Four ribs join a combat robot's wedge plate to its hinge and let it swing freely. All distances run from the hinge axis.

The hinge bolts are M6, and their length allows a rib 13.7 mm wide at most. The plate is 4.8 thick. Its top face lies 4.7 below the axis and its rear edge 16 ahead. Two M4 screws come up through it at 23.5 and 34.5 ahead, and stand 9.2 above its top. The robot's front wall is 25.5 behind the axis.

Opponents slide up the plate and over the ribs, and one may rest there with 54 N. In a ram that catches one corner, a single rib passes 1000 N from plate to bolt. Four a year.

At worst one rib carries the whole ram. In 12.7 mm polycarbonate, with a nose of 9.5 mm radius round a 6.4 mm bore, the section beside the bolt is (19 - 6.4) x 12.7 = 160 mm², so it sees 6 MPa. The two M4 screws press on their threads with 1000 / (2 x 4 x 9.2) = 14 MPa. Polycarbonate bears both, and gives under a blow.

The underside steps up to sit on the plate. The step's corner has a 3 mm radius that ends where the plate's rear edge begins, so the edge doesn't ride up on it.

From 38 mm ahead of the hinge the top slopes down to a 1 mm tip at 60, so that an opponent climbs it and doesn't catch. The outline is routed in one setting, and the screw holes are drilled through a jig.

The part in build123d (millimetres):

```python
"""Rib."""

from build123d import *

THICK = 12.7
PITCH = {3: 0.5, 4: 0.7, 5: 0.8, 6: 1.0}
LEAD_IN = 0.5
WEDGE_T = 4.8
WEDGE_GAP = 16
RIB_R, RIB_L, RIB_TAPER, RIB_TIP, REBATE_R = 9.5, 60, 22, 1, 3
RIB_SCREW_X = (-23.5, -34.5)
PIVOT_D = 6.4


def thread_depths(d, engaged):
    """How deep a blind hole is tapped and drilled for a screw that enters so far."""
    return round(engaged + 1.6 * PITCH[d], 1), round(engaged + 3.4 * PITCH[d], 1)


def blind_thread(d, engaged):
    tapped, drilled = thread_depths(d, engaged)
    Hole(d / 2, tapped)
    Hole((d - PITCH[d]) / 2, drilled)


def entering(at, outward):
    return Location(Plane(at, z_dir=outward))


RIB_THREADS = [((x, WEDGE_T - RIB_R, THICK / 2), (0, -1, 0), 4, 14 - WEDGE_T) for x in RIB_SCREW_X]


def edge_threads(holes):
    for at, outward, d, engaged in holes:
        with Locations(entering(at, outward)):
            blind_thread(d, engaged)


seat, step = WEDGE_T - RIB_R, REBATE_R - WEDGE_GAP
with BuildPart() as rib:
    with BuildSketch() as outline:
        with BuildLine():
            Polyline((0, RIB_R), (RIB_TAPER - RIB_L, RIB_R), (-RIB_L, seat + RIB_TIP), (-RIB_L, seat), (step, seat), (step, -RIB_R), (0, -RIB_R))
            ThreePointArc((0, -RIB_R), (RIB_R, 0), (0, RIB_R))
        make_face()
        fillet(outline.vertices().sort_by_distance((step, seat))[0], REBATE_R)
    extrude(amount=THICK)
    with Locations((0, 0, THICK)):
        CounterSinkHole(PIVOT_D / 2, PIVOT_D / 2 + LEAD_IN, counter_sink_angle=90)
    edge_threads(RIB_THREADS)

result = rib.part
```
